This frame carries the 350 mm sideways axis of a benchtop autosampler inside its housing. Datum: the housing's front lower left corner; x right, y back, z up, in mm.

- Stands on the floor at z 1.5, between side panels at x 3.5 and 531.5. M4 floor bolts: x 18 and 517 at y 33 and 81; x 24, 310 and 511 at y 106.
- Two 12 mm shafts along x, at y 77, z 34 and 276. Their supports seat at x 8 and 527, each on two M3 screws 16 apart, 13 below the shaft.
- NEMA 17 motor, face at y 97, axis x 503, z 193; belt idler near x 36.
- Behind: circuit board on M3 at x 244, 357, 470, z 91 and 169; power supply on M3 at x 72.5 and 127.5, z 140.
- M5 sensor at x 27, z 272.
- Protective earth: eight M4 studs on the web, one wire each, at x/z 22/66, 24/100, 24/140, 62/82, 90/250, 130/82, 490/60 and 505/100.
- Two belt guards on M3 at x 31, 43, 497 and 509, z 165.
- M4 screw that tensions the belt, through the left end at y 80.7, z 193; M5 shipping screw through the right end at y 56, z 164.
- A flat cable 43.2 mm wide passes under the web, its middle at x 266.
- A moving motor sweeps x 114 to 506 above z 220.
- End impact 200 N at y 56, z 215.
- 400 a year.

Shafts, motor, board and supply must keep their places to one another, so one folded sheet carries them all. I laser-cut 2 mm DC01 and make five bends: two ends, a rear flange and two feet. All holes come from one flat blank, and only the bends add error between the ends.

The web's front face lies at y 95, which puts the motor's face at y 97. Under the sweeping motor its top reaches z 217 at most, 3 mm clear, and only z 178 between x 232 and 476. Left of x 108, outside the sweep, it rises to 284 and holds the sensor. The ends rise to 294, because the upper supports need sheet around z 276.

Shaft holes are 13 mm, so the supports alone place the shafts. A slot at the left lets the idler move to tension its belt. The rear flange is 26 mm deep and the feet 22 mm wide, enough for the floor bolts. Blackening with an oil film protects the sheet indoors. Under each earth lug I clean it off to bare metal before the lug goes on.

The model, in FreeCAD:

```python
"""Frame. A web with two ends that carry the X shafts' supports, and three flanges to stand on."""

import FreeCAD as App
import Part
from FreeCAD import Vector
import math

WIDTH = 535
THIN, THICK = 1.5, 2  # sheet gauges; a bend's inner radius is one thickness
LOCK_Y = 56
LOCK_Z = 164
CLINCH_HOLE = {3: 4.2, 4: 5.4, 5: 6.4, 6: 8.7}  # self-clinching nuts and standoffs
FRAME_X, FRAME_FRONT, WEB, FRAME_FLANGE = 6, 37, 95, 26
FRAME_FOOT, FRAME_TOE, GUSSET_H = 22, 23, 140
FOOT_BARS_X = (18, WIDTH - 18)
FOOT_BAR_Y = 57
FOOT_BAR_PITCH = 48
WEB_BOLTS_X, WEB_BOLT_Y = (24, 310, WIDTH - 24), 106
FRAME_H, WEB_H, WEB_LOW, WEB_GAP, SCREEN = 294, 217, 178, (232, 476), (108, 284)
CABLE_WAY, CABLE_WAY_W = 266, 48
SHAFT_D, SHAFT_Y, SHAFT_Z = 12, 77, (34, 276)
SUPPORT_PITCH = 16
SUPPORT_DROP = 13
X_BELT_Z = 193
X_MOTOR_X = 503
X_IDLER_SLOT = (22, 28)
CARRIER_LOCK = -12
GUARD_SCREWS = (12, 28)
X_SENSOR = (27, 272)
SUPPLY = (100, 140)
SUPPLY_PITCH = 55
FRAME_EARTHS = {"mains": (22, 66), "supply": (62, 82), "strip": (130, 82), "left": (24, 100), "rear": (24, 140), "right": (505, 100), "base": (490, 60), "cover": (90, 250)}  # a stud for each wire
STUD_D = 4
BOARD = (357, 165)
BOARD_HOLES = [(x, z) for x in (-113, 0, 113) for z in (-74, 4)]
MOTOR_PITCH = 31
MOTOR_PILOT = 22
HUB_L = 7.2
FACE_W = 7.2
X_BELT_Y = WEB - 3.5 - HUB_L - FACE_W / 2
CLEAR = {2.5: 2.9, 3: 3.4, 4: 4.5, 5: 5.5}
UP = Vector(0, 0, 1)
RIGHT = Vector(1, 0, 0)
BACK = Vector(0, 1, 0)


def about(size, middle=0):
    return middle - size / 2, middle + size / 2


def square(pitch, x=0, y=0):
    return [(a, b) for a in about(pitch, x) for b in about(pitch, y)]


def outline(points, plane, radius=0):
    """A closed face; a third number in a point is that corner's own radius."""
    corners = [Vector(p[0], p[1], 0) for p in points]
    starts, ends, arcs = [], [], []
    for i, p in enumerate(points):
        corner = corners[i]
        r = p[2] if len(p) > 2 else radius
        if not r:
            starts.append(corner)
            ends.append(corner)
            arcs.append(None)
            continue
        u = (corners[i - 1] - corner).normalize()
        v = (corners[(i + 1) % len(corners)] - corner).normalize()
        half = u.getAngle(v) / 2
        start = corner + u * (r / math.tan(half))
        end = corner + v * (r / math.tan(half))
        middle = corner + (u + v).normalize() * (r / math.sin(half) - r)
        starts.append(start)
        ends.append(end)
        arcs.append(Part.Arc(start, middle, end).toShape())
    edges = []
    for i, arc in enumerate(arcs):
        if arc:
            edges.append(arc)
        edges.append(Part.LineSegment(ends[i], starts[(i + 1) % len(starts)]).toShape())
    face = Part.Face(Part.Wire(edges))
    face.Placement = plane
    return face


def rounded(x, y, radius, plane):
    return outline([(x[0], y[0]), (x[1], y[0]), (x[1], y[1]), (x[0], y[1])], plane, radius)


def prism(face, way, length):
    return face.extrude(way * length)


def pierce(points, way, d, thickness):
    """Round cut-outs in sheet."""
    return [Part.makeCylinder(d / 2, thickness, Vector(*p), way) for p in points]


def folded(points, t, plane):
    """The section of a folded sheet: the points run along its outside, with the metal on their left."""
    corners = [Vector(p[0], p[1], 0) for p in points]
    ways = [(b - a).normalize() for a, b in zip(corners, corners[1:])]
    normals = [Vector(-w.y, w.x, 0) for w in ways]
    shifts = [normals[0]] + [(a + b) * (1 / (1 + a.dot(b))) for a, b in zip(normals, normals[1:])] + [normals[-1]]
    inner = [p + s * t for p, s in zip(corners, shifts)]
    radii = [0] + [t] * (len(points) - 2) + [0]
    return outline([(p.x, p.y, 2 * r) for p, r in zip(corners, radii)] + [(p.x, p.y, r) for p, r in zip(inner, radii)][::-1], plane)


def at_x(x):
    """Sketch plane with y and z."""
    return App.Placement(Vector(x, 0, 0), App.Rotation(Vector(1, 1, 1), 120))


def at_y(y):
    """Sketch plane with x and z."""
    return App.Placement(Vector(0, y, 0), App.Rotation(Vector(1, 0, 0), 90))


def at_z(z):
    return App.Placement(Vector(0, 0, z), App.Rotation())


WEB_BOLTS = [(x, WEB_BOLT_Y) for x in WEB_BOLTS_X]
FOOT_BOLTS = [(x, y) for x in FOOT_BARS_X for y in about(FOOT_BAR_PITCH, FOOT_BAR_Y)]
SUPPORT_SCREWS = [(y, z - SUPPORT_DROP) for z in SHAFT_Z for y in about(SUPPORT_PITCH, SHAFT_Y)]
GUARDS_X = X_MOTOR_X, sum(X_IDLER_SLOT) / 2 - CARRIER_LOCK
GUARD_BOLTS = [(x, X_BELT_Z - GUARD_SCREWS[1]) for middle in GUARDS_X for x in about(GUARD_SCREWS[0], middle)]
BOARD_POSTS = [(BOARD[0] - x, BOARD[1] + z) for x, z in BOARD_HOLES]

t, bend, left, right = THICK, 2 * THICK, FRAME_X, WIDTH - FRAME_X
low = THIN + bend
sheets, cuts = [], []
sheets.append(prism(folded([(right, FRAME_FRONT), (right, WEB + t), (left, WEB + t), (left, FRAME_FRONT)], t, at_z(low + 2)), UP, WEB_H - low - 2))
sheets.append(prism(folded([(WEB, low + 4), (WEB, THIN), (WEB + FRAME_FLANGE, THIN)], t, at_x(left + bend + 2)), RIGHT, right - left - 2 * bend - 4))
for foot in ([(left, low + 4), (left, THIN), (left + FRAME_FOOT, THIN)], [(right - FRAME_FOOT, THIN), (right, THIN), (right, low + 4)]):
    sheets.append(prism(folded(foot, t, at_y(FRAME_TOE)), BACK, WEB - bend - FRAME_TOE))
for x in (left, right - t):
    sheets.append(prism(outline([(FRAME_FRONT, WEB_H), (WEB - t, WEB_H), (WEB - t, FRAME_H, 5), (SHAFT_Y - 20, FRAME_H, 5), (FRAME_FRONT, WEB_H + 15, 5)], at_x(x)), RIGHT, t))
    sheets.append(prism(outline([(FRAME_TOE, low + 2), (FRAME_FRONT, low + 2), (FRAME_FRONT, GUSSET_H), (FRAME_TOE, low + 15)], at_x(x)), RIGHT, t))
    cuts += pierce([(x, SHAFT_Y, z) for z in SHAFT_Z], RIGHT, SHAFT_D + 1, t)
    cuts += pierce([(x, y, z) for y, z in SUPPORT_SCREWS], RIGHT, CLEAR[3], t)
cuts += pierce([(left, X_BELT_Y, X_BELT_Z)], RIGHT, CLEAR[4], t)
sheets.append(prism(rounded((left + bend + 2, SCREEN[0]), (WEB_LOW, SCREEN[1]), 6, at_y(WEB)), BACK, t))  # screens part of the power supply from the arm's slot in the housing's front, and holds the sensor
cuts += pierce([(right - t, LOCK_Y, LOCK_Z)], RIGHT, CLEAR[5], t)
cuts.append(prism(rounded(WEB_GAP, (WEB_LOW, FRAME_H), 6, at_y(WEB)), BACK, t))
cuts.append(prism(rounded(about(CABLE_WAY_W, CABLE_WAY), (-10, low + 6), 3, at_y(WEB)), BACK, FRAME_FLANGE))
for x in ((85, 215), (285, 455)):  # air and leads pass here
    cuts.append(prism(rounded(x, (25, 72), 8, at_y(WEB)), BACK, t))
cuts += pierce([(X_MOTOR_X, WEB, X_BELT_Z)], BACK, MOTOR_PILOT + 0.3, t)
cuts += pierce([(x, WEB, z) for x, z in square(MOTOR_PITCH, X_MOTOR_X, X_BELT_Z) + [(x, SUPPLY[1]) for x in about(SUPPLY_PITCH, SUPPLY[0])]], BACK, CLEAR[3], t)
cuts.append(prism(rounded((X_IDLER_SLOT[0] - CLEAR[5] / 2, X_IDLER_SLOT[1] + CLEAR[5] / 2), about(CLEAR[5], X_BELT_Z), 2.7, at_y(WEB)), BACK, t))  # for the idler carrier's lock screw
cuts += pierce([(x, WEB, z) for x, z in BOARD_POSTS + GUARD_BOLTS], BACK, CLINCH_HOLE[3], t)
cuts += pierce([(x, WEB, z) for x, z in FRAME_EARTHS.values()], BACK, STUD_D, t)
cuts += pierce([(x, y, THIN) for x, y in WEB_BOLTS], UP, CLINCH_HOLE[4], t)
cuts += pierce([(x, y, THIN) for x, y in FOOT_BOLTS], UP, CLEAR[4], t)
cuts += pierce([(X_SENSOR[0], WEB, X_SENSOR[1])], BACK, 5.2, t)

part = sheets[0].multiFuse(sheets[1:]).removeSplitter()
result = part.cut(cuts).removeSplitter()
Part.show(result)
```
